Two depth cameras look out low at the front of a round robot. This visible part fills the opening before them. Coordinates are x across, y to the rear and z from the floor, in mm, from the robot's axis.

- Opening in the body, right half, as (x, z): (16, 127), (40, 107), (137, 107), (169, 147), then up to a ledge at z 160. The left half mirrors it. The body's radius there is 265; from z 155 up its rim is bevelled inward at 45 degrees.
- The cover above has two bosses for 3.5 mm screws at (±146, −186). They end at z 149 and are driven from below.
- Cameras, 90 by 25 mm, look 32 degrees outward and 15 up. Their fronts lie 4.5 mm behind (±66, −235, 129).
- Keep the view free for 30 degrees outward and 25 down from each camera's axis.
- A smoked window, 84 by 24 by 1 mm, is bonded behind each aperture.
- No marks on the face. 6,000 a year.

The cameras sit behind a round wall but look obliquely through it, so the part has to make two pockets. Each pocket's floor is square to its camera's axis, and the flat window lies parallel to the lens. The floor has a slot of 74 by 17 mm. The pocket's lower outer corner runs 32 degrees outward and 27 down, just outside the required view; level with the camera the side wall opens 40 degrees.

It is moulded in ABS and drawn front to back. The wall is 3 mm at the outer face and the pocket floors, and 3.5 to 4 mm at the pockets' outer and lower walls. The outer face follows the body, with a seam of about 0.3 mm.

Two tabs reach back under the bosses. A round screw hole there would stand across the draw and need a slide. A 4 mm slot that is open at the tab's rear end needs none. Each tab stands on the back of a pocket's 3.7 mm outer wall. A tab with the full 3 mm under the boss would be 3.4 mm thick at that wall, 0.9 of it, and a sink mark would show on the front. So the tab is 2.2 mm thick there, 0.6 of the wall, and its draft leaves 1.8 mm under the boss. A 13 mm screw then reaches 11.2 mm into the boss, whose hole is 12 mm deep.

The melt enters at the rear of the part's upper edge, at the top of one pocket's outer wall. The gate is trimmed flush and the ledge hides it, so no gate mark shows on the face. The end of a tab would hide it too, but a 2.2 mm tab would freeze before the 3.5 to 4 mm walls that it feeds are packed, and they would sink.

CAD program (build123d, mm):

```python
"""Camera fascia."""

import functools
import math
from build123d import *

SIDES = (1, -1)
WALL = 3
SEAM = 0.6
DRAFT = 1
BOSS_CLEAR = 4
SKIRT_R = 265
SKIRT_FRONT_TOP, SKIRT_REAR_TOP, SKIRT_RISE = 146, 178, (0, 120)
RIM_H, RIM_CHAMFER = 17, 8
SLOT_FLOOR = SKIRT_FRONT_TOP + RIM_H
FASCIA_EDGE = ((0, 129), (16, 127), (40, 107), (137, 107), (169, 146.7), (168.5, 168))  # x, z
FASCIA_SCREW, FASCIA_TAB_Z = (146, -186), 149
FASCIA_TAB_T = 1.8  # under the boss; the draft makes it 2.2 at the pocket's 3.7 wall, so that no sink mark shows
EYE_AT, EYE_YAW, EYE_PITCH = (66, -235, 129), 32, 15
EYE_WINDOW = (74, 17)
UP = (Align.CENTER, Align.CENTER, Align.MIN)


def lean(height, degrees=DRAFT):
    return abs(height) * math.tan(math.radians(degrees))


def polar(radius, degrees):
    return radius * math.cos(math.radians(degrees)), radius * math.sin(math.radians(degrees))


def both_sides(half):
    """Points of the +x half, followed by their mirror images on the way back."""
    half = [tuple(p) for p in half]
    return half + [(-p[0], *p[1:]) for p in reversed(half) if abs(p[0]) > 1e-6]


def facing(origin, way, x_dir=None):
    return Plane(origin, x_dir=x_dir or ((0, 1, 0) if abs(Vector(way).X) > 0.99 else (1, 0, 0)), z_dir=way)


def stud(plane, d, length, draft=DRAFT):
    """A drafted round that is d across on the plane and grows along its normal."""
    with BuildPart(plane) as part:
        Cone(d / 2, d / 2 + length * math.tan(math.radians(draft)), length, align=UP)
    return part.part


def pad(plane, width, length, radius, height, draft=DRAFT):
    """A rounded rectangle that narrows as it rises from the plane."""
    with BuildPart() as part:
        for rise, less in ((0, 0), (height, lean(height, draft))):
            with BuildSketch(plane.offset(rise)):
                if radius:
                    RectangleRounded(width - 2 * less, length - 2 * less, radius - less)
                else:
                    Rectangle(width - 2 * less, length - 2 * less)
        loft(ruled=True)
    return part.part


def across(edges, closing, reach=300):
    """A side-view line, closed through the given corners and run right across the robot."""
    with BuildPart() as part:
        with BuildSketch(Plane.YZ):
            with BuildLine():
                add(edges)
                Polyline(edges[-1] @ 1, *closing, edges[0] @ 0)
            make_face()
        extrude(amount=reach, both=True)
    return part.part


def shifted(points, by):
    """A line of points moved square to itself, to its right."""
    points = [Vector(p) for p in points]
    ways = [(points[min(k + 1, len(points) - 1)] - points[max(k - 1, 0)]).normalized() for k in range(len(points))]
    return [(p.X + by * w.Y, p.Y - by * w.X) for p, w in zip(points, ways)]


def under_rim(rise):
    """All below the body's rim, which climbs from the front to the rear; rise is counted from z 146 at the front and z 178 at the rear."""
    low, high = (SKIRT_RISE[0], SKIRT_FRONT_TOP + rise), (SKIRT_RISE[1], SKIRT_REAR_TOP + rise)
    edges = [Edge.make_line((-300, low[1]), low), Edge.make_spline([low, high], [(1, 0), (1, 0)]), Edge.make_line(high, (300, high[1]))]
    return across(edges, [(300, 0), (-300, 0)])


def fascia_zone(grow):
    with BuildPart() as part:
        for y, more in ((170, 1.2), (280, -0.8)):
            with BuildSketch(Plane.XZ.offset(y)) as edge:
                Polygon(*both_sides(shifted(FASCIA_EDGE, grow + more)[1:]), align=None)
                fillet(edge.vertices().filter_by_position(Axis.Y, 0, SKIRT_FRONT_TOP - 5), 4)
        loft(ruled=True)
        split(bisect_by=facing((0, -170, SLOT_FLOOR - WALL - SEAM / 2 + grow), (0, -lean(1, 0.7), 1)), keep=Keep.BOTTOM)
    return part.part


def eye(side):
    """The floor of a camera pocket: z is the way that the camera looks, y is up."""
    level = Vector(polar(1, side * EYE_YAW - 90))
    ahead, rise = polar(1, EYE_PITCH)
    return Plane((side * EYE_AT[0], *EYE_AT[1:]), x_dir=polar(1, side * EYE_YAW), z_dir=level * ahead + Vector(0, 0, rise))


def eye_pocket(side, grow):
    with BuildPart() as part:
        for out, low, wide in ((-grow, -13 - grow, 46 + grow / 2), (64, -45 - grow, 86 + grow * 1.2)):
            with BuildSketch(eye(side).offset(out)):
                Polygon(*[(side * x, y) for x, y in ((-95, low), (wide, low), (wide + (60 - low) * 0.42, 60), (-95, 60))][::side], align=None)
        loft(ruled=True)
    return part.part


@functools.cache
def base_top(inset):
    """The top of the base with its chamfered rim and both camera pockets."""
    with BuildPart() as part:
        add(stud(Plane.XY.offset(95 - inset).rotated((0, 0, 90)), 2 * (SKIRT_R + 0.7 - inset), 120, -0.6))
        add(under_rim(RIM_H - inset), mode=Mode.INTERSECT)
        rim = [e for e in part.edges() if e.bounding_box().min.Z > 150 and math.hypot((e @ 0.5).X, (e @ 0.5).Y) > 250]
        chamfer(rim, RIM_CHAMFER - 0.6 * inset)
        add([eye_pocket(s, inset) for s in SIDES], mode=Mode.SUBTRACT)
    return part.part


def fascia_screws():
    return [Plane((s * FASCIA_SCREW[0], FASCIA_SCREW[1], FASCIA_TAB_Z)) for s in SIDES]


with BuildPart() as tabs:
    for seat in fascia_screws():
        x, y, z = seat.origin
        add(pad(facing((x, y - 40, z - FASCIA_TAB_T / 2), (0, 1, 0)), 14, FASCIA_TAB_T + 0.7, 0, 46, 0.5))
        with BuildSketch(seat):
            with Locations((0, 8)):
                SlotCenterToCenter(16, BOSS_CLEAR, rotation=90)
        extrude(amount=5, both=True, mode=Mode.SUBTRACT)
with BuildPart() as room:
    add(base_top(WALL))
    add(tabs.part, mode=Mode.SUBTRACT)
with BuildPart() as part:
    add(base_top(0))
    add(room.part, mode=Mode.SUBTRACT)
    add(fascia_zone(0), mode=Mode.INTERSECT)
    for side in SIDES:
        for back in (-5, 5):
            with BuildSketch(Plane(eye(side).origin + (0, back, 0), eye(side).x_dir, eye(side).z_dir)):
                SlotOverall(*(size - back / 20 for size in EYE_WINDOW))
        loft(ruled=True, mode=Mode.SUBTRACT)

result = part.part
```
